Design the gear that turns a toy drone's rotor. It joins three things: an acetal pinion, a steel shaft and the rotor.

Datum is the top of the upper bush, z up. The pinion has 12 teeth, module 0.3, 20°, shift +0.35, at 7.54 mm centres, and spans z 1.75 to 4.75. The ratio is 3.17:1. The shaft's knurl has a 1.35 mm pitch diameter with crests at 1.45, and ends at z 4.5, with a chamfer over the last 0.3 mm. The gear must stop on that end and clear the bush by 0.35 mm.

A 3.4 mm well surrounds the shaft up to the deck at z 1.5; above it the cup is 12.6 mm across. The rotor rests at z 8.95 on a 3.26 mm bore with a driving flat 1.33 mm off the axis, from z 6.21 up. A 1.4 × 4 mm screw holds it, head seated at z 9.7.

Peak torque is 2.5 mN·m at up to 15,000 rpm, dry. We use 400,000 a year.

The ratio and the pinion give 38 teeth with a shift of -0.35, which keeps the 7.54 mm centres. The tip circle is 11.8 mm, inside the cup. PA6 runs dry against a plastic pinion and is tough enough to be pressed on a knurl; injection moulding makes gear, hub and spigot in one.

The teeth are 2 mm wide, at z 2.2 to 4.2, within the pinion's length. Inside them the web is thinned to 0.9 mm to save mass.

A 2.9 mm hub reaches down into the well and stops 0.35 mm over the bush. That makes the 1.26 mm bore 4.15 mm deep; less its 0.3 mm lead-in and the shaft's 0.3 mm chamfer, it grips the shaft over 3.55 mm. The bore's floor, 0.7 mm thick, stops on the shaft's end.

Above, a 3.2 mm spigot with a flat 1.3 mm off the axis drives the rotor. A 1.1 mm pilot takes the screw, with 3.25 mm of it in the plastic.

The part in CadQuery (millimetres):

```python
"""Gear. Drawn at its height on the rotor's axis: the brief's datum, the top of the upper bush, lies at z = 33.5 here. The floor of its bore stops on the shaft's end, which sets the end play."""

import math
import cadquery as cq

SLOPE = math.tan(math.radians(1))  # draft of the plastic pieces
PILOT_D = 1.1
SHORT_SCREW = 4
MODULE = 0.3
GEAR_Z = 38
SHIFT = 0.35
BACKLASH = 0.06
GEAR_W = 2
GEAR_WEB = 0.9
SHAFT_KNURL = 1.35
BUSH = (1.5, 3, 1.5)
PRESS = 0.09
END_PLAY = 0.35
SPIGOT_D, SPIGOT_FLAT, GEAR_HUB_D, GEAR_STOP = 3.2, 1.3, 2.9, 0.7
WALL = 0.75
DECK_Z = 35
BUSH_Z = (26.5, 32)  # the upper bush is sunk, so that the gear has a long hub
HUB_TOP = 44
HEAD_SINK = 0.8
BUSH_TOP = BUSH_Z[1] + BUSH[2]
GEAR_FOOT = BUSH_TOP + END_PLAY
TEETH_Z = DECK_Z + 0.7
SCREW_SEAT = HUB_TOP - HEAD_SINK
SPIGOT_TOP, BORE_TOP = SCREW_SEAT - WALL, SCREW_SEAT - SHORT_SCREW - 0.5
SHAFT_TOP = BORE_TOP - GEAR_STOP


def turned(profile):
    """A solid of revolution about z from (radius, z) points."""
    return cq.Workplane("XZ").polyline(profile).close().revolve(360, (0, 0), (0, 1))


def taper(d, z0, z1, slope=SLOPE):
    """A drafted round that is d across at z0 and narrows toward z1."""
    return turned([(0, z0), (d / 2, z0), (d / 2 - slope * abs(z1 - z0), z1), (0, z1)])


def toothed(teeth, shift):
    """The outline of an involute spur gear of 20 degrees, with a tooth on +x."""
    pressure, pitch_r = math.radians(20), MODULE * teeth / 2
    base, root, tip = pitch_r * math.cos(pressure), pitch_r + MODULE * (shift - 1.25), pitch_r + MODULE * (shift + 1)
    involute = lambda a: math.tan(a) - a
    half = lambda r: (MODULE * (math.pi / 2 + 2 * shift * math.tan(pressure)) - BACKLASH / 2) / (2 * pitch_r) + involute(pressure) - involute(math.acos(min(base / r, 1)))
    at = lambda r, a: (r * math.cos(a), r * math.sin(a))
    start, step = max(base, root), 2 * math.pi / teeth
    radii = [start + (tip - start) * f for f in (0, 0.15, 0.4, 0.7, 1)]
    outline = cq.Workplane("XY", origin=(0, 0, TEETH_Z)).moveTo(*at(root, -half(start)))
    for a in (k * step for k in range(teeth)):
        outline = (
            outline.lineTo(*at(start, a - half(start)))
            .spline([at(r, a - half(r)) for r in radii])
            .threePointArc(at(tip, a), at(tip, a + half(tip)))
            .spline([at(r, a + half(r)) for r in reversed(radii)])
            .lineTo(*at(root, a + half(start)))
            .threePointArc(at(root, a + step / 2), at(root, a + step - half(start)))
        )
    return outline.close()


def spigot():
    """The gear's spigot, whose flat drives the rotor."""
    flat_z = SPIGOT_TOP - 2.8
    flat = cq.Workplane("XY").box(2, 4, HUB_TOP - flat_z, centered=(False, True, False)).translate((SPIGOT_FLAT, 0, flat_z))
    return turned([(0, TEETH_Z), (SPIGOT_D / 2, TEETH_Z), (SPIGOT_D / 2, SPIGOT_TOP - 0.3), (SPIGOT_D / 2 - 0.2, SPIGOT_TOP), (0, SPIGOT_TOP)]).cut(flat)


r, top = (SHAFT_KNURL - PRESS) / 2, TEETH_Z + GEAR_W
gear = (
    toothed(GEAR_Z, -SHIFT)
    .extrude(GEAR_W)
    .cut(taper(MODULE * (GEAR_Z - 8.5), top, TEETH_Z + GEAR_WEB, slope=0.1))
    .union(spigot())
    .union(taper(GEAR_HUB_D, TEETH_Z, GEAR_FOOT))
    .cut(turned([(0, GEAR_FOOT), (r + 0.2, GEAR_FOOT), (r, GEAR_FOOT + 0.3), (r, SHAFT_TOP), (0, SHAFT_TOP)]))
    .cut(taper(PILOT_D, BORE_TOP, SPIGOT_TOP, slope=0))
)

result = gear
```
